In the two strongest joints of a robot arm, a motor beside the axis drives a hollow reducer. This gear sits on the reducer's input shaft.

- Shaft: 60.04 mm across, hollow with a 48 mm bore, with a 10 mm parallel key.
- Mating pinion: module 2, 22 teeth, 20° pressure angle, straight teeth 22 mm wide, on a centre distance of 110 mm.
- Torque on the gear: 39 N m rated, 96 at peak, reversing, at up to 680 rpm.
- The joint positions a tool, so the gear must not creep or rock on its shaft.
- It runs in a closed, greased room 220 mm across.
- Forty a year.

Centre distance and pinion fix the teeth: 2 × 110/2 − 22 = 88, so the ratio is 4 and the gear is 180 mm over its tips.

At peak the tooth force is 96/0.088 = 1,090 N. With a face of 20 mm the root stress is 1,090/(20 × 2 × 0.44) = 62 MPa, low for hardened 42CrMo4. The face is 2 mm narrower than the pinion's, so small errors in height do not shorten the contact.

The bore is 60 mm, so the gear goes on 0.04 mm tight. On the hollow shaft that gives a pressure of about 23 MPa. At a friction of 0.1, over the 19 mm between the lead-ins, it holds 0.1 × 23 × π × 60 × 19 × 30 = 247,000 N mm, or 247 N m. So the press fit alone carries the peak of 96 both ways without rocking, and the key is a safeguard. No hub or set screw is needed, and the gear stays a plain disc.

It is turned, broached, hobbed and hardened. Hardening can move the bore by as much as the 0.04 mm of the fit, so the bore is left 0.3 mm small and ground to 60 mm last, true to the teeth. At forty a year I leave out lightening holes.

CAD program (build123d, mm):

```python
"""Large gear."""

import math
from types import SimpleNamespace as Sizes
from build123d import *

def polar(radius, angle):
    return radius * math.cos(math.radians(angle)), radius * math.sin(math.radians(angle))


def circle_of(count, diameter, start=0):
    return [polar(diameter / 2, start + k * 360 / count) for k in range(count)]


LEAD_IN = 0.5
SERVO_130 = Sizes(side=130, length=220, flange=14, pilot=110, circle=145, screw=8, shaft=22, shaft_length=55, key=6)
LARGE = Sizes(servo=SERVO_130, flange=260, body=214, output=186, spigot=100, rim=8, flange_from=12, seat=40, land=68, length=90, wall=160, pad=180,
              case_screw=10, case_holes=circle_of(12, 238, 15), out_screw=12, out_holes=circle_of(8, 140, 22.5), dowel=(70, 0),
              shaft=60, key=10, tube=46, seal=54, module=2, wheel=88, pinion=22, width=20, hub=38, set_screw=6, ratio=39)
ADD, CUT = Mode.ADD, Mode.SUBTRACT
CENTRE = [(0, 0)]
ON_Z = Plane.XY
FRONT = Plane.XZ  # sketches in (x, z), toward -y


def outline(points):
    """A polygon; a third number rounds that corner."""
    with BuildSketch(mode=Mode.PRIVATE) as s:
        corners = [tuple(p[:2]) for p in points]
        area = sum(a[0] * b[1] - a[1] * b[0] for a, b in zip(corners, corners[1:] + corners[:1]))
        Polygon(*(corners if area > 0 else corners[::-1]), align=None)
        for u, v, radius in (p for p in points if len(p) == 3 and p[2]):
            fillet(s.vertices().sort_by_distance((u, v, 0))[0], radius)
    return s.sketch


def rect(u0, u1, v0, v1, r=0):
    return outline([(u0, v0, r), (u1, v0, r), (u1, v1, r), (u0, v1, r)])


def involute(module, teeth):
    """A 20 degree spur gear with a tooth on +x, and a twentieth of the module as backlash."""
    pitch = module * teeth / 2
    base, tip, root = pitch * math.cos(math.radians(20)), pitch + module, pitch - 1.25 * module

    def half(radius):
        roll = lambda r: math.tan(math.acos(min(base / r, 1))) - math.acos(min(base / r, 1))
        return math.degrees((math.pi / 2 - 0.05) * module / (2 * pitch) + roll(pitch) - roll(radius))

    edges, foot = [], max(base, root)
    for k in range(teeth):
        at = lambda r, side, n=k: polar(r, n * 360 / teeth + side * (half(r) + math.degrees(0.12 * max(base - r, 0) / r)))
        for side in (-1, 1):
            edges.append(Edge.make_three_point_arc(at(foot, side), at(pitch, side), at(tip, side)))
            if foot > root:
                edges.append(Edge.make_line(at(root, side), at(foot, side)))
        edges += [Edge.make_line(at(tip, -1), at(tip, 1)), Edge.make_line(at(root, 1), at(root, -1, k + 1))]
    return Face(Wire(edges))


def pad(sketch, z0, z1, on=ON_Z, mode=ADD):
    extrude(on.offset(min(z0, z1)) * sketch, abs(z1 - z0), dir=on.z_dir, mode=mode)


def pocket(sketch, z0, z1, on=ON_Z):
    pad(sketch, z0, z1, on, CUT)


def turned(profile, on=ON_Z, mode=ADD, at=CENTRE):
    """Revolves a profile of (radius, z) about the normal of a plane."""
    solid = Solid.revolve((FRONT * outline(profile)).face(), 360, Axis.Z)
    add([on.location * Pos(u, v) * solid for u, v in at], mode=mode)


def stepped(start, *steps, lead=LEAD_IN, inside=False):
    """The profile of a shaft or bore from z = start through steps of (diameter, z at its end), with a lead-in on each free edge."""
    way, points, z = math.copysign(lead, steps[-1][1] - start), [(0, start)], start
    sizes = [None, *(d for d, _ in steps), None]
    for (d, end), before, after in zip(steps, sizes, sizes[2:]):
        free = lambda other: lead and (other is None or (other - d if inside else d - other) > 2 * lead)
        edge = d / 2 + (lead if inside else -lead)
        points += [(edge, z), (d / 2, z + way)] if free(before) else [(d / 2, z)]
        points += [(d / 2, end - way), (edge, end)] if free(after) else [(d / 2, end)]
        z = end
    return points + [(0, z)]


def seats(start, *steps, on=ON_Z, lead=LEAD_IN):
    turned(stepped(start, *steps, lead=lead, inside=True), on, CUT)


def key_top(d, w):
    """How far a parallel key of width w reaches from the axis of a shaft d."""
    return d / 2 + min(0.4 * w, 5)


def keyway(d, w, z0, z1):
    pocket(rect(0, key_top(d, w) + 0.3, -w / 2, w / 2), z0, z1)


j = LARGE

with BuildPart() as p:
    pad(involute(j.module, j.wheel), 0, j.width)
    seats(0, (j.shaft, j.width))
    keyway(j.shaft, j.key, 0, j.width)

result = p.part
```
